- Top shell of a pool robot, with its carrying handle. Datum: front axle centre; x sideways, y rearward, z up, in mm.
- Lift: 175 N, pulling forward and 31° up, on a bar in front of y −39.
- Shells below, screwed upward: (±100, 19), (±117, 140), (±117, 240), (±45, 313) at z 132; (±98, −29) at z 140.
- Pump ducts: bore 65 at (±83, 86), sealed at z 144.5. Outlet grilles lean 16° outward, with screws 40 either side of the axis.
- Control panel from below: 58 to 74 wide, y 18 to 102; screws at (±38, 30), (±24, 109), z 156.5. The tether of its charging port's flap, 8 wide, goes down behind it at y 102.5 to 103.9.
- Filter lid: front edge y 168.8, rim z 144.5, hinge axis y 140, z 171; hinge keepers screwed at x ±42.4, y 122.5 and 157.5, z 166.5. Its two goosenecks, at x 6 to 38 on either side, pass through the front seam and under this shell.
- Filters, lifted out under the lid: x ±104.8, y 172.8 to 291.2.
- Lid latch: axis y 340, z 146; spring at y 352.5, foot z 140.
- Suction beneath. Sun, chlorine. 20,000 a year.

Nearly everything on top of the robot hangs from this shell, so one ASA moulding with 2.5 mm walls carries it all. ASA keeps its colour and toughness in the sun.

- The hand opening has its own wall going down. With the front skirt it turns the carrying bar into a channel, stiffer than a flat strip under 175 N. Its mouth is rounded 1.8 mm for the hand.
- All shell, panel and hinge screws enter from below, into bosses under the skin, so none of their heads shows on top.
- A ledge reaches under the lid's front edge, because air or water drawn there would bypass the filters. It leaves out the middle 77 mm, where the lid's goosenecks pass. There the 0.8 mm seam lets trapped air out, and about 62 mm² stays open past the filters.
- Behind the lid's front edge only the rim goes on, which leaves the filters' opening clear.
- The latch turns on two lugs that also brace its shelf. Two slides core their pin holes.

CAD program (FreeCAD, mm):

```python
"""Deck."""

import math
import FreeCAD as App
import Part
from FreeCAD import Vector

WALL = 2.5
DRAFT = 1.0
DEEP_DRAFT = 0.6
SEAM = 0.15  # between the shells round the pumps' suction room; where they touch, the thinner one gives
PILOT = 2.8
BOSS = 7.5
SMALL_PILOT = 2.3
SMALL_BOSS = 6.4
TOP_Z = 176
CROWN_Z = 164.5
RIM_Z = 149
LID_Z = 144.5
DECK_Z = 137.5
TOP_LINE = [(0, 13), (14, 13), (26, 13), (32, 14), (34, 20), (36, 38), (42, 100), (53, 200), (61, 290), (64, 311), (59, 317), (30, 317), (0, 317)]
RIM_LINE = [(0, -67), (45, -67), (88, -62), (118, -46), (131, -14), (133, 30), (133, 100), (133, 200), (133, 290), (132, 323), (113, 333), (60, 334), (0, 334)]
GRIP_LINE = [(0, -39), (40, -39), (76, -38), (88, -32), (84, -18), (70, -3), (46, 9), (20, 10), (0, 10)]
GRIP_RINGS = [(178, 11, 88), (153, 9, 85), (132, -1.5, 79), (104, -28.5, 64)]
GRIP_BLEND = 1.8
GRIP_CUT = ((-42, 127), (-21, 106))  # its open lower end
FINGER_ROOM, FINGER_Y = [(48, 135), (70, 118.5)], -33  # the bar's underside is hollowed, so that the fingers have 30 mm to close round it
LID_Y = 168
SEAM_LEDGE, SEAM_LEDGE_X = (165, 172), (38.6, 125)  # under the lid's front edge; between the goosenecks the seam lets the air out
DECK_SCREWS, DECK_SEAT_Z = [(100, 19), (117, 140), (117, 240), (45, 313)], 132
HANDLE_SCREW, HANDLE_SEAT_Z = (98, -29), 140
HATCH = (107, 28, 294)  # half width, front and rear of the opening over the pumps and the filters
HINGE = (140, 171)
KEEPER_X = 42.4
KEEPER_Z = 166.5
KEEPER_PITCH = 35
LATCH_HALF = 29
LATCH_Y = (333, 361)
LATCH_PIVOT = (340, 146)
SHELF_Z, LUG_X, LATCH_PIN = 140, (20, 26), (3, 10)
SPRING_Y = 352.5
PUMP_X, PUMP_Y, OUTLET_D = 83, 86, 65
GRILLE_Z, GRILLE_LEAN, GRILLE_CROWN, GRILLE_H = 166, 16, 600, 7
EAR_X, EAR_R, EAR_SINK, EAR_T = 40, 4.8, 4.2, 2
NOTCH_ANGLES = (-48, -132)
DUCT_Z = 144.5
PANEL_LINE = [(-29, 18), (29, 18), (37, 102), (-37, 102)]
PANEL_Z = 154
PANEL_EARS = [(38, 30), (24, 109)]
TETHER_W, TETHER_T, TETHER_Y = 8, 1.4, 102.5


def tan(degrees):
    return math.tan(math.radians(degrees))


def polar(radius, degrees):
    return radius * math.cos(math.radians(degrees)), radius * math.sin(math.radians(degrees))


def both(points):
    """These points and their twins on the left."""
    return [(side * p[0], *p[1:]) for p in points for side in (1, -1)]


def mirrored(shape):
    """The twin on the other side."""
    return shape.mirror(Vector(0, 0, 0), Vector(1, 0, 0))


def polygon(points, z=0.0, radius=0.0):
    """A closed outline at height z, with rounded corners."""
    corners = [Vector(x, y, z) for x, y in points]
    if not radius:
        return Part.makePolygon(corners + corners[:1])
    arcs = []
    for a, b, c in zip(corners[-1:] + corners[:-1], corners, corners[1:] + corners[:1]):
        u, v = (a - b).normalize(), (c - b).normalize()
        half = u.getAngle(v) / 2
        middle = (u + v).normalize() * (radius / math.sin(half) - radius)
        reach = radius / math.tan(half)
        arcs.append((b + u * reach, b + middle, b + v * reach))
    edges = []
    for arc, following in zip(arcs, arcs[1:] + arcs[:1]):
        edges += [Part.Arc(*arc).toShape(), Part.makeLine(arc[2], following[0])]
    return Part.Wire(edges)


def inset(points, by):
    """A counter-clockwise polygon with every side moved inward."""
    moved = []
    for a, b, c in zip(points[-1:] + points[:-1], points, points[1:] + points[:1]):
        u, v = Vector(b[0] - a[0], b[1] - a[1], 0).normalize(), Vector(c[0] - b[0], c[1] - b[1], 0).normalize()
        way = Vector(-u.y - v.y, u.x + v.x, 0) * (by / (1 + u.dot(v)))
        moved.append((b[0] + way.x, b[1] + way.y, *b[2:]))
    return moved


def rectangle(x0, x1, y0, y1):
    return [(x0, y0), (x1, y0), (x1, y1), (x0, y1)]


def centred(x, y, width, length):
    return rectangle(x - width / 2, x + width / 2, y - length / 2, y + length / 2)


def prism(points, z0, z1, draft=0.0, radius=0.0):
    """A polygon at z0 drawn to z1, narrowing by the draft on the way."""
    less = abs(z1 - z0) * tan(draft)
    if not draft:
        return Part.Face(polygon(points, z0, radius)).extrude(Vector(0, 0, z1 - z0))
    return Part.makeLoft([polygon(points, z0, radius), polygon(inset(points, less), z1, radius and max(radius - less, 0.3))], True, True)


def pin(d, z0, z1, draft=0.0, at=(0, 0)):
    """A round of diameter d at z0 drawn to z1, narrowing by the draft on the way."""
    height, base = abs(z1 - z0), Vector(at[0], at[1], min(z0, z1))
    if not draft:
        return Part.makeCylinder(d / 2, height, base)
    start, end = d / 2, d / 2 - height * tan(draft)
    low, high = (start, end) if z1 > z0 else (end, start)
    return Part.makeCone(low, high, height, base)


def pilot(d, mouth, end, at):
    """The cored hole for a thread-forming screw."""
    return pin(d, mouth, end, DEEP_DRAFT, at)


def across(points, x0=-220, x1=220):
    """A side view (y, z) drawn across the body from x0 to x1."""
    corners = [Vector(x0, y, z) for y, z in points]
    return Part.Face(Part.makePolygon(corners + corners[:1])).extrude(Vector(x1 - x0, 0, 0))


def sideways(shape, side=1):
    """What was drawn in a side view (x: rearward, y: upward, z: outward), set on the right or the left."""
    if side < 0:
        shape = shape.mirror(Vector(0, 0, 0), Vector(0, 0, 1))
    return shape.transformed(App.Placement(Vector(0, 0, 0), App.Rotation(Vector(1, 1, 1), 120)).toMatrix())


def whole(half):
    """The control polygon of a symmetric outline from its right half."""
    return half + [(-p[0], *p[1:]) for p in half[-2:0:-1]]


def level(half, z, by=0.0):
    """A right half moved inward, at height z."""
    return [(p[0], p[1], z) for p in inset(whole(half), by)[: len(half)]]


def ring(half):
    """A smooth symmetric outline: the cubic spline of that control polygon, as a right and a left edge."""
    p = [Vector(*q) for q in whole(half)]
    n = len(half) - 1
    edges = []
    for a in (0, n):
        q = [p[k % len(p)] for k in range(a - 1, a + n + 2)]
        start = [(q[0] + q[1] * 4 + q[2]) / 6, (q[1] * 2 + q[2]) / 3]
        end = [(q[n] + q[n + 1] * 2) / 3, (q[n] + q[n + 1] * 4 + q[n + 2]) / 6]
        curve = Part.BSplineCurve()
        curve.buildFromPolesMultsKnots(start + q[2 : n + 1] + end, [4] + [1] * (n - 1) + [4], [float(k) for k in range(n + 1)], False, 3)
        edges.append(curve.toShape())
    return Part.Wire(edges)


def skin(*bands):
    """A solid through bands of wires, each band smooth, with a crease from band to band. The first and last wire are flat."""
    faces = [face for band in bands for face in Part.makeLoft(band, False, len(band) == 2, False, 8).Faces]
    shell = Part.makeCompound([Part.Face(bands[0][0]), *faces, Part.Face(bands[-1][-1])])
    shell.sewShape()
    return Part.Solid(shell.Shells[0])


def top_body(wall=0.0):
    """Deck and lid as one; with a wall, the room under them."""
    crown = [((a[0] + b[0]) / 2, (a[1] + b[1]) / 2) for a, b in zip(TOP_LINE, RIM_LINE)]
    top, mid = ring(level(TOP_LINE, TOP_Z - wall, 0.35 * wall)), ring(level(crown, CROWN_Z - 0.92 * wall, 0.45 * wall))
    rim, foot = ring(level(RIM_LINE, RIM_Z - 0.7 * wall, 0.6 + wall)), ring(level(RIM_LINE, DECK_Z - 2 * wall, 0.9 * wall))
    if wall:
        return skin([top, mid, rim], [rim, foot])
    upper, lower = ring(level(RIM_LINE, RIM_Z + 0.9, 2.6)), ring(level(RIM_LINE, RIM_Z - 1.5, 0.5))
    return skin([top, mid, upper], [upper, lower], [lower, foot])


def grip_body(wall=0.0):
    """The hand's room in the handle; with a wall, the funnel round it."""
    front, rear, wide = GRIP_LINE[0][1], GRIP_LINE[-1][1], max(x for x, y in GRIP_LINE)
    rings = []
    for z, back, half in GRIP_RINGS:
        lean = (GRIP_RINGS[0][0] - z) * tan(1.5)
        line = [(x * half / wide, front + lean + (y - front) * (back - front - lean) / (rear - front)) for x, y in GRIP_LINE]
        steep = 1 + 0.35 * (z < 140)
        rings.append(ring([(x, y + wall * (steep - 1) * (y > front + 4), z) for x, y, z in level(line, z, -wall)]))
    return skin(rings[:2], rings[1:])


def facet(depth):
    """What lies under the deck's slope at an outlet, so much lower; about the pump's axis."""
    x, z = polar(GRILLE_CROWN, 270 - GRILLE_LEAN)
    arc = [Vector(x + dx, -60, GRILLE_Z - depth + z + dz) for dx, dz in (polar(GRILLE_CROWN, 90 - GRILLE_LEAN + a) for a in (6, 0, -6))]
    foot = [Vector(arc[2].x, -60, 100), Vector(arc[0].x, -60, 100)]
    outline = Part.Wire([Part.Arc(*arc).toShape(), Part.makeLine(arc[2], foot[0]), Part.makeLine(*foot), Part.makeLine(foot[1], arc[0])])
    return Part.Face(outline).extrude(Vector(0, 120, 0))


def ear_seat(way):
    """The height of the screw's seat in a grille's inner (-1) or outer (1) ear."""
    return round(GRILLE_Z - way * EAR_X * tan(GRILLE_LEAN) - EAR_X**2 / (2 * GRILLE_CROWN) - EAR_SINK, 1)


def ear(way, radius, z0, z1, draft=0.0):
    return prism(centred(way * (EAR_X - 3), 0, 6.2 + 2 * radius, 2 * radius + 0.2), z0, z1, draft, radius)


def grille_seat(more=0.0):
    """The recess in the deck that takes a grille; with more, the wall round it."""
    gap = 0.25 + more
    seat = pin(OUTLET_D + 2 * WALL + 2 * gap, 140, 185, -0.3 * DRAFT).cut(facet(GRILLE_H + more))
    return seat.fuse([ear(way, EAR_R + gap, ear_seat(way) - EAR_T - more, 185, -DRAFT) for way in (1, -1)])


PUMP_PLACES = [App.Placement(Vector(side * PUMP_X, PUMP_Y, 0), App.Rotation(Vector(0, 0, 1), angle)) for side, angle in ((1, 0), (-1, 180))]


def at_pumps(shape):
    """What was drawn about a pump's axis, set at both pumps."""
    return [shape.transformed(place.toMatrix()) for place in PUMP_PLACES]


def hatch(z0, z1):
    """The opening through the flanges, over the pumps and the filters."""
    half, front, rear = HATCH
    return prism(rectangle(-half, half, front, rear), z0, z1, 0, 12)


def under_grip():
    (y0, z0), (y1, z1) = GRIP_CUT
    fall = (z1 - z0) / (y1 - y0)
    return across([(y0 - 8, z0 - 8 * fall), (y1 + 20, z1 + 20 * fall), (y1 + 20, 60), (y0 - 8, 60)], -100, 100)


def finger_room():
    """The hollow under the handle's bar."""
    half = FINGER_ROOM + [(FINGER_ROOM[1][0], 90)]
    corners = [Vector(x, -90, z) for x, z in round_box(half)]
    return Part.Face(Part.makePolygon(corners + corners[:1])).extrude(Vector(0, 90 + FINGER_Y, 0))


def lid_zone(y, z=LID_Z):
    return across(rectangle(y, 400, z, 220))


def round_box(half):
    """A counter-clockwise polygon from its right corners."""
    return half + [(-x, y) for x, y in half[::-1]]


KEEPER_SCREWS = both([(KEEPER_X, HINGE[0] + way * KEEPER_PITCH / 2) for way in (1, -1)])


def seam_ledge():
    front, rear = SEAM_LEDGE
    under = top_body(WALL + 2)
    parts = [top_body(wall).common(across(rectangle(front, y, LID_Z, TOP_Z), *SEAM_LEDGE_X)).cut(under) for wall, y in ((WALL / 2, LID_Y), (WALL + SEAM, rear))]
    return parts + [mirrored(part) for part in parts]


inside = top_body(WALL / 2)
room = top_body(WALL)
grip = grip_body()
funnel = grip_body(WALL)


def boss_top(at):
    """How far up a boss under the deck is cored."""
    if at[1] > LID_Y:
        return LID_Z - 1.5
    line = Part.makeLine(Vector(at[0], at[1], 100), Vector(at[0], at[1], 200))
    return max(v.Z for v in room.common(line).Vertexes) - 0.3


# The handle's funnel, with a rounded mouth
deck = top_body().cut(grip)
mouth = [e for e in deck.Edges if min(v.Z for v in e.Vertexes) > RIM_Z and e.BoundBox.XLength > 1 and e.BoundBox.ZLength > 1]
deck = deck.makeFillet(GRIP_BLEND, mouth)
deck = deck.cut(room.cut(funnel))
deck = deck.fuse(funnel.common(prism(centred(0, -10, 200, 80), 90, DECK_Z)).cut([under_grip(), grip]))
deck = deck.cut(finger_room())

# Behind the seam only the rim goes on, with a ledge for the lid
deck = deck.cut(lid_zone(LID_Y))
deck = deck.fuse(inside.common(across(rectangle(SEAM_LEDGE[1] + 1, 400, LID_Z - WALL, LID_Z))).cut(hatch(100, 160)))

# A ledge under the lid's front edge shuts the seam on either side of the goosenecks
deck = deck.fuse(seam_ledge())

# Outlets: a seat for the grille, a duct down to the pump, two bosses and two pry notches
deck = deck.fuse([seat.common(inside) for seat in at_pumps(grille_seat(2))])
deck = deck.fuse(at_pumps(pin(OUTLET_D + 2 * WALL - 0.8, DUCT_Z, 180, -DEEP_DRAFT).common(facet(GRILLE_H + 1))))
deck = deck.fuse([boss for way in (1, -1) for boss in at_pumps(pin(SMALL_BOSS, ear_seat(way) - 10, ear_seat(way) - 3, -DRAFT, (way * EAR_X, 0)))])
deck = deck.cut(at_pumps(grille_seat()))
deck = deck.cut(at_pumps(pin(OUTLET_D + 0.5, DUCT_Z - 1, 180, DEEP_DRAFT)))
deck = deck.cut([hole for way in (1, -1) for hole in at_pumps(pilot(SMALL_PILOT, ear_seat(way) - EAR_T, ear_seat(way) - 11, (way * EAR_X, 0)))])
notches = []
for a in NOTCH_ANGLES:
    notch = prism(centred(OUTLET_D / 2 + 3.5, 0, 6, 3.4), 140, 180, 0, 1.2).rotated(Vector(0, 0, 0), Vector(0, 0, 1), a)
    notch = notch.cut(facet(1.3))
    notches += [notch.translated(Vector(PUMP_X, PUMP_Y, 0)), mirrored(notch).translated(Vector(-PUMP_X, PUMP_Y, 0))]
deck = deck.cut(notches)

# Bosses for the shells, the panel and the hinge keepers
large = [(p, DECK_SEAT_Z) for p in both(DECK_SCREWS)] + [(p, HANDLE_SEAT_Z) for p in both([HANDLE_SCREW])]
small = [(p, PANEL_Z + WALL) for p in both(PANEL_EARS)] + [(p, KEEPER_Z) for p in KEEPER_SCREWS]
bosses = []
for p, z in large:
    if p[1] > LID_Y:
        bosses.append(pin(BOSS - 0.5, z, LID_Z - 1, -DEEP_DRAFT, p))
    else:
        bosses.append(pin(BOSS - 0.5, z, TOP_Z, -DEEP_DRAFT, p).common(inside.fuse(pin(9, z - 1, DECK_Z, at=p))))
deck = deck.fuse(bosses)
deck = deck.fuse([pin(SMALL_BOSS, z, TOP_Z - 1, -DEEP_DRAFT, p).common(inside) for p, z in small])
deck = deck.cut([pilot(PILOT, z, boss_top(p), p) for p, z in large])
deck = deck.cut([pilot(SMALL_PILOT, z, boss_top(p) + 1, p) for p, z in small])

# The panel's opening, with a notch for the tether of the port's flap
deck = deck.cut([prism(inset(PANEL_LINE, -0.25), TOP_Z + 1, PANEL_Z, -DRAFT, 4.2), prism(centred(0, TETHER_Y, TETHER_W + 0.6, 2 * TETHER_T + 0.6), TOP_Z - 4, TOP_Z + 1)])

# The latch's shelf, with two lugs that also brace it, and a pip for its spring
deck = deck.fuse(prism(rectangle(-LATCH_HALF - 1, LATCH_HALF + 1, RIM_LINE[-1][1] - 2, LATCH_Y[1]), DECK_Z, SHELF_Z))
y, z = LATCH_PIVOT
brace = [(y - 7.5, SHELF_Z - 1), (y + 12, SHELF_Z - 1), (y + 3.9, z + 0.9), (y - 3.9, z + 0.9), (y - 4.1, LID_Z - 0.7), (y - 7.5, LID_Z - 0.7)]
lug = pin(8, *LUG_X, at=LATCH_PIVOT).fuse(prism(brace, *LUG_X))
lug = lug.cut(pin(LATCH_PIN[0] - 0.08, LUG_X[0] - 1, LUG_X[1] + 1, at=LATCH_PIVOT))
deck = deck.fuse([sideways(lug, side) for side in (1, -1)])
deck = deck.fuse(pin(4, SHELF_Z - 1, SHELF_Z + 3, 3, (0, SPRING_Y)))

result = deck.removeSplitter()
Part.show(result)
```
